Switches outside an air cylinder sense a ring magnet that travels with each piston. The holder carries that magnet and also passes the piston's force to the rod.

- Magnet: sintered neodymium, 19 outside, 12 inside, 3 thick, brittle.
- Rod: steel, with a 6.96 mm pilot through the holder. Its shoulder bears on the holder's front, out to 9.4 mm across.
- Piston: its flat front face lies 5 mm behind the shoulder and bears from 9.2 mm outward. It is screwed up at 3 N m on an M6 thread.
- Piston thrust: up to 220 N.
- A soft stop ring, 17 mm across, rests on the holder's front.
- At the end of the stroke an air port in the 20 mm bore opens beside the first 2.25 mm of the holder, and air must get past.
- Needed: 20,000 a year.

The clamping force must go round the magnet, because a brittle ring would crack under it. An 11.8 mm spigot, 5 mm long overall, carries the load from piston to shoulder. The magnet sits on it behind a 1.8 mm flange, and that leaves 3.2 mm for its 3 mm thickness: trapped, not squeezed.

3 N m on an M6 thread gives roughly 2,500 N. The shoulder bears on about 24 mm², so the pressure is near 105 MPa. 6061-T6 stands that, while a moulded plastic holder would creep. Aluminium also does not draw the magnet's field away from the switches as steel would.

The flange is 17 mm across: it backs the whole stop ring and leaves 1.5 mm all round for air from the port. Spigot and bore are turned in one chucking, so they run true to each other.

CAD program (build123d, mm):

```python
"""Magnet holder."""

from build123d import *

EDGE = 0.3  # broken edges and the mouths of holes
HOLDER_D, HOLDER_FLANGE, HOLDER_L = 17, 1.8, 5
MAGNET_HOLE = 12
SPIGOT_D = MAGNET_HOLE - 0.2
PILOT_D = 7
UP = (Align.CENTER, Align.CENTER, Align.MIN)


def rims(part, d, *zs):
    """The round edges of diameter d at the heights zs."""
    return [e for e in part.edges().filter_by(GeomType.CIRCLE)
            if abs(e.radius - d / 2) < 1e-4 and any(abs(e.arc_center.Z - z) < 1e-4 for z in zs)]


with BuildPart() as holder:
    Cylinder(HOLDER_D / 2, HOLDER_FLANGE, align=UP)
    Cylinder(SPIGOT_D / 2, HOLDER_L, align=UP)
    Hole(PILOT_D / 2)
    chamfer(rims(holder, SPIGOT_D, HOLDER_L) + rims(holder, PILOT_D, 0), EDGE)

result = holder.part
```
